A street robot needs the main member of its front guard, to keep knocks off a plastic nose.

Measure heights from the underside of the guard's mounting plate and distances ahead from that plate's front edge:
- the plate is steel, 290 mm wide, 100 mm long and 5 mm thick, and the guard hangs under it;
- the plastic nose stands 25 mm ahead;
- two level crossbars join the guard's uprights 72 and 142 mm up, and a third ties its lower members 17 mm ahead; the members they join are 264 mm apart between centres;
- headlamps are centred 268 mm up, so stay below 250 mm, and reach no more than 130 mm ahead.

A knock of 500 N acts straight back at the top, 228 mm up. Stones, spray and shoes will hit it. Yearly need: 20.

One tube can make the whole outline: two legs under the plate, two uprights and a top bar. That leaves no joint at the corners, where a knock lands. I use 25 × 2 mm S235 tube.

Each leg takes half of a knock in the middle, 250 N, on an arm of 240 mm from the top bar down to the leg's centre line. That is 60 N m on a section modulus of 770 mm³, or 78 MPa, a third of the yield stress. A knock at a corner can put all 500 N on one leg: 120 N m, or 156 MPa, two thirds of the yield stress, which the tube still bears.

All four bends are 90 degrees at 50 mm radius, twice the tube's diameter, so one bending tool does them all. At least 140 mm of straight tube is left between bends for the clamp and for the crossbars. The legs run back under the plate for 95 mm, where they are welded. The front lies 115 mm ahead of the plate, which leaves 65 mm between tube and nose. It is coated after welding.

The part in build123d (millimetres):

```python
"""Bumper hoop. The mounting plate's underside lies at z = 160 and its front edge at y = -545; ahead is -y."""

from build123d import *

BUMPER_D, BUMPER_BEND, BUMPER_W = 25, 50, 264
BUMPER_Y, BUMPER_ROOT, BUMPER_TOP, BUMPER_LOW = -648, -450, 388, 147.5


def bumper_corners():
    x = BUMPER_W / 2
    half = [(x, BUMPER_ROOT, BUMPER_LOW), (x, BUMPER_Y, BUMPER_LOW), (x, BUMPER_Y, BUMPER_TOP)]
    return [*half, *[(-a, b, c) for a, b, c in half[::-1]]]


with BuildPart() as hoop:
    with BuildLine() as path:
        FilletPolyline(*bumper_corners(), radius=BUMPER_BEND)
    with BuildSketch(Plane(bumper_corners()[0], z_dir=(0, -1, 0))):
        Circle(BUMPER_D / 2)
        Circle(BUMPER_D / 2 - 2, mode=Mode.SUBTRACT)
    sweep(path=path.wire())

result = hoop.part
```
